Design the hinged roof and windscreen of a toy car. It hangs down the back of a robot in one form and closes the car in the other, so it turns through 105 degrees and must stay wherever a child leaves it, against its own weight. Its hinge is two steel pins on one axis, each 2 mm across, which reach inward from lugs on the car's tail to 9.9 mm from the centre plane. The lugs' inner faces are 12.65 mm from that plane at the pins, and 12.6 mm where the roof's skin passes between them; the tail's skin closes round the hinge from outside. When shut, the free edge lands on a rest in the middle of the bonnet, 57 mm from the hinge. Indoor use, 100,000 a year.

A plain hole would let the roof flop, and there is no screw to tighten, so the friction has to come from the moulding itself. ABS is springy enough for that and takes a polished skin; the wall is 1.4 mm.

Each hinge eye is 5 mm across and about 2.3 mm wide, and runs 0.2 mm clear of its lug. The flanges beside the eyes come closer: their draft widens them to 12.47 mm from the centre plane at the skin, which leaves 0.13 mm. Set 0.1 mm further out, they would leave 0.03 mm, less than moulded sizes vary. Two flats face each other across the bore and stand 0.06 mm into the pin. With so small a pin, short jaws would be stiff, and their grip would change sharply with the moulded size. The slit therefore runs on 3.2 mm past the pin's axis, which makes longer springs of the jaws.

The eyes are cranked inward from the skin, so the hinge hides inside the tail. A slide on each side of the mould forms the bore and the slit. Ribs stand behind the windscreen, which is sunk 0.35 mm. That leaves a wall of 1.05 mm there, so ribs 1.0 to 1.15 mm thick at their roots would show as sink marks in the polished face. These are 0.5 to 0.6 mm thick at their roots.

The model, in CadQuery:

```python
"""Roof, drawn as it hangs on the robot: x from the centre plane, y to the back, z up. The hinge's axis lies at ROOF_PIVOT (y, z), not at the origin."""

import math
import cadquery as cq

WALL = 1.4
CORE_DRAFT = 0.6  # of the roof's ribs; the roof's bores have none
RELIEF = 0.35  # depth of windows, lamps and door seams
SEAM = 0.45
LEAD = 0.3  # lead-in chamfer of pegs and sockets
SNUG, SLIT = 0.05, 1.0  # the bore is SNUG over the pin; the flats lie either side of the slit
ROOF_PIVOT = (-4.9, 4.9)
ROOF_PIN_D = 2.0
ROOF_SKIN = [
    (-56, (7, -6, 5), (14.9, -9.2, 1.5), (15.6, -16)),
    (-45, (7, 1.8, 5), (14.4, -0.6, 1.5), (15.5, -11)),
    (-35, (7, 5.4, 5), (13.8, 3.6, 2), (15.2, -7)),
    (-24, (7, 5.8, 5), (13.6, 4, 2), (15, -6)),
    (-10, (7, 3.8, 5), (13.6, 2.2, 2), (15, -8)),
    (1, (7, 1.6, 5), (13.4, 0.3, 2), (14.6, -10)),
    (7, (7, 0.9, 5), (13.4, -0.4, 2), (14.6, -10)),
    (11.4, (7, -3.2, 5), (13.4, -4.2, 2), (14.6, -14))]
ROOF_PROFILE = [(10, 10.4), (-5.2, 10.4), (-2.6, 7.6), (-2.6, 1), (-3, -4), (-2, -11, 20), (-0.4, -23, 30), (-0.2, -35, 10), (-3.4, -43.5, 20), (-9.4, -51), (10, -56)]
KNUCKLE_X, KNUCKLE_D = (10.1, 12.5), 5.0
FLANGE_X = KNUCKLE_X[1] - 0.1  # outer faces of the flanges and eyes; their draft widens them toward the skin, where the lugs are closest
KNUCKLE_NIP, KNUCKLE_FLATS, KNUCKLE_JAW = 0.06, (90, -90), 3.2  # the flats face each other, and the slit runs this far past the pin's axis
LEFT, RIGHT = 1, -1


def spot(axis, h, u, v):
    """The point at h along the axis; (u, v) are the other two coordinates in the order x, y, z."""
    return cq.Vector(*{"x": (h, u, v), "y": (u, h, v), "z": (u, v, h)}[axis])


def outline(axis, h, corners):
    """A face across the axis: a polygon whose corners (u, v, radius) are rounded."""
    points = [spot(axis, h, *c[:2]) for c in corners]
    count = len(points)
    ways = [points[(k + 1) % count] - points[k] for k in range(count)]
    turns = [ways[k - 1].getAngle(ways[k]) for k in range(count)]
    reach = [(c[2] if len(c) > 2 else 0) * math.tan(t / 2) for c, t in zip(corners, turns)]
    share = [min(1, (w.Length - 0.1) / (reach[k] + reach[(k + 1) % count] + 1e-9)) for k, w in enumerate(ways)]
    reach = [r * min(share[k - 1], share[k]) for k, r in enumerate(reach)]
    edges = []
    for k, p in enumerate(points):
        into, out, following = ways[k - 1].normalized(), ways[k].normalized(), (k + 1) % count
        if reach[k]:
            edges.append(cq.Edge.makeTangentArc(p - into * reach[k], into, p + out * reach[k]))
        edges.append(cq.Edge.makeLine(p + out * reach[k], points[following] - out * reach[following]))
    return cq.Face.makeFromWires(cq.Wire.assembleEdges(edges))


def inset(corners, by):
    """The polygon's corners (u, v), moved inward by one distance for each side."""
    sides = list(zip(corners, corners[1:] + corners[:1]))
    hand = math.copysign(1, sum(a[0] * b[1] - b[0] * a[1] for a, b in sides))
    normals = [cq.Vector(a[1] - b[1], b[0] - a[0], 0).normalized() * hand for a, b in sides]
    moved = []
    for k, c in enumerate(corners):
        before, after = normals[k - 1], normals[k]
        shift = (before + after) * ((by[k - 1] + by[k]) / 2 / (1 + before.dot(after)))
        shift = shift + (after - before) * ((by[k] - by[k - 1]) / 2 / max(1 - before.dot(after), 0.3))
        moved.append((c[0] + shift.x, c[1] + shift.y))
    return moved


def box(u0, u1, v0, v1, radius=0):
    return [(u0, v0, radius), (u1, v0, radius), (u1, v1, radius), (u0, v1, radius)]


def side_box(side, u0, u1, v0, v1, radius=0):
    return box(*sorted((side * u0, side * u1)), v0, v1, radius)


def flipped(corners):
    return [(-c[0], *c[1:]) for c in reversed(corners)]


def swung(corners, at, angle):
    """An outline turned about its origin by the angle, and moved to at."""
    c, s = math.cos(math.radians(angle)), math.sin(math.radians(angle))
    return [(at[0] + u * c - v * s, at[1] + u * s + v * c, *rest) for u, v, *rest in corners]


def both_sides(half):
    return flipped(half) + list(half)


def pad(axis, corners, start, end, draft=0):
    """Extrudes an outline from start to end; it narrows by the draft."""
    solid = cq.Solid.extrudeLinear(outline(axis, start, corners), spot(axis, end - start, 0, 0), draft)
    return cq.Workplane(obj=solid)


def turned(at, steps):
    """Revolves the steps (h, diameter) about the axis along x through at."""
    profile = [(steps[0][0], 0), *((h, d / 2) for h, d in steps), (steps[-1][0], 0)]
    plane = cq.Plane((0, *at), (1, 0, 0), (0, -math.sin(0.4), math.cos(0.4)))
    return cq.Workplane(plane).polyline(profile).close().revolve(360, (0, 0, 0), (1, 0, 0))


def slit_eye(at, mouth, end, d, slit, reach, flats, nip):
    """The bore for a pin of diameter d, slit at an angle as far as reach. Its flats press on the pin."""
    way = math.copysign(1, end - mouth)
    hole = turned(at, [(mouth, d + SNUG), (end, d + SNUG)])
    for angle in flats:
        hole = hole.cut(pad("x", swung(box(d / 2 - nip, d, -d / 2, d / 2), at, slit + angle), mouth, end))
    hole = hole.union(turned(at, [(mouth - way * 0.05, d + SNUG + 2 * LEAD), (mouth + way * (LEAD + 0.2), d - 0.4)]))
    return hole.union(pad("x", swung(box(0, reach, -SLIT / 2, SLIT / 2), at, slit), mouth, end))


def eased(rows):
    """Bezier control rows along a skin, three to a span, on curves through the given rows that never overshoot them."""
    flat = [[r[0], *(n for c in r[1:] for n in (*c, 0)[:3])] for r in rows]
    rates = [[(v - u) / (b[0] - a[0]) for u, v in zip(a, b)] for a, b in zip(flat, flat[1:])]
    inner = [[2 * p * q / (p + q) if p * q > 0 else 0 for p, q in zip(a, b)] for a, b in zip(rates, rates[1:])]
    ends = [[1.4 * r - 0.4 * s for r, s in zip(rates[k], inner[k])] for k in (0, -1)]
    slopes, controls = [ends[0], *inner, ends[1]], [flat[0]]
    for a, b, p, q in zip(flat, flat[1:], slopes, slopes[1:]):
        third = (b[0] - a[0]) / 3
        controls += [[u + third * s for u, s in zip(a, p)], [v - third * s for v, s in zip(b, q)], b]
    return [(r[0], [tuple(r[j:j + 3]) for j in range(1, len(r), 3)]) for r in controls]


def section(rows, t):
    """The closed outline at t (0 to 1) along a span of four control rows."""
    weights = ((1 - t) ** 3, 3 * t * (1 - t) ** 2, 3 * t ** 2 * (1 - t), t ** 3)
    edges = []
    for patch in zip(*rows):
        points = [sum((p * w for p, w in zip(column, weights)), cq.Vector(0, 0, 0)) for column in zip(*patch)]
        edges.append(cq.Edge.makeBezier(points))
    return cq.Wire.assembleEdges(edges)


def roof_skin(depth=0.0):
    """The roof's body, lofted through its rows, depth below its surface."""
    stations = [(h, both_sides(corners)) for h, corners in eased(ROOF_SKIN)]
    rows = []
    for k, (h, corners) in enumerate(stations):
        (h0, before), (h1, after) = stations[max(k - 1, 0)], stations[min(k + 1, len(stations) - 1)]
        count, depths = len(corners), []
        for i in range(count):
            j = (i + 1) % count
            side = cq.Vector(corners[j][0] - corners[i][0], corners[j][1] - corners[i][1], 0).normalized()
            drift = cq.Vector(*(after[i][n] + after[j][n] - before[i][n] - before[j][n] for n in (0, 1)), 0) * (1 / (2 * (h1 - h0)))
            depths.append(depth * math.hypot(1, side.cross(drift).z))
        points = [spot("z", h, *c) for c in inset(corners, depths)]
        ways = [points[(i + 1) % count] - points[i] for i in range(count)]
        blends = [min(c[2], 0.45 * ways[i - 1].Length, 0.45 * ways[i].Length) for i, c in enumerate(corners)]
        curves = []
        for i, p in enumerate(points):
            into, out, j = ways[i - 1].normalized(), ways[i].normalized(), (i + 1) % count
            if blends[i]:
                curves.append([p - into * blends[i], p, p + out * blends[i]])
            curves.append([p + out * blends[i], points[j] - out * blends[j]])
        rows.append(curves)
    bottom, top = stations[0][0], stations[-1][0]
    faces = []
    for k in range(0, len(rows) - 1, 3):
        span = cq.Solid.makeLoft([section(rows[k:k + 4], n / 6) for n in range(7)])
        for face in span.Faces():
            z = face.Center().z
            # the walls of every span, and the caps of the outermost two
            if face.BoundingBox().zlen > 1 or min(z - bottom, top - z) < 0.01:
                faces.append(face.copy())
    return cq.Workplane(obj=cq.Solid.makeSolid(cq.Shell.makeShell(faces)))


def knuckle_slit():
    """The slit behind the roof's pin, which makes long springs of the eye's jaws."""
    return swung(box(0, KNUCKLE_JAW, -SLIT / 2, SLIT / 2, 0.45), ROOF_PIVOT, 0)


windscreen = both_sides([(11.6, -36.4, 0.5), (13.2, -48, 0.5), (6, -49.4, 10)])
seams = [box(side * 10.6 - SEAM / 2, side * 10.6 + SEAM / 2, -35, -4) for side in (LEFT, RIGHT)] + [box(-10, 10, z - SEAM / 2, z + SEAM / 2) for z in (-17, -33.6)]

# thin, so that the windscreen shows no sink marks
ribs = pad("y", box(-13, 13, -37.22, -36.58), 5, -5, CORE_DRAFT)
for side in (LEFT, RIGHT):
    ribs = ribs.union(pad("y", side_box(side, 2.76, 3.4, -47, -37), 5, -5, CORE_DRAFT))
ribs = ribs.cut(roof_skin(WALL + 1.2))

room = roof_skin(WALL).cut(ribs)
for side in (LEFT, RIGHT):  # flanges of the narrow end
    room = room.cut(pad("y", side_box(side, FLANGE_X - WALL, 20, -0.2, 14), 6, -8, 0.5))

y, z, r = *ROOF_PIVOT, KNUCKLE_D / 2
left_arm, right_arm = (
    pad("y", side_box(side, KNUCKLE_X[0] - 0.05, KNUCKLE_X[1], z - 4, z + 4), 1, y - r - 1, 0.5) for side in (LEFT, RIGHT))
arms = (
    left_arm.union(right_arm)
    .intersect(pad("x", [(y - r, z - r, r - 0.1), (2, z - r - 0.2), (2, z + r + 0.2), (y - r, z + r, r - 0.1)], -20, 20))
    .intersect(roof_skin(WALL / 2))
)

# windows and seams, sunk into the skin
marks = pad("y", windscreen, 10, -12)
for corners in seams:
    marks = marks.union(pad("y", corners, 10, -12))
marks = marks.cut(roof_skin(RELIEF))

roof = roof_skin().cut(marks).cut(room).intersect(pad("x", ROOF_PROFILE, -20, 20)).union(arms)
for side in (LEFT, RIGHT):  # its end tucks in between the tail's lugs, with the eyes flush with the flanges
    roof = roof.cut(pad("y", side_box(side, FLANGE_X, 20, 1.2, 14), -8, 6, 0.5))
for side in (LEFT, RIGHT):
    roof = roof.cut(slit_eye(ROOF_PIVOT, side * (KNUCKLE_X[1] + 0.05), side * (KNUCKLE_X[0] - 0.2), ROOF_PIN_D, 180, KNUCKLE_D, KNUCKLE_FLATS, KNUCKLE_NIP))
    roof = roof.cut(pad("x", knuckle_slit(), side * (KNUCKLE_X[1] + 1), side * (KNUCKLE_X[0] - 0.2)))

result = roof
```
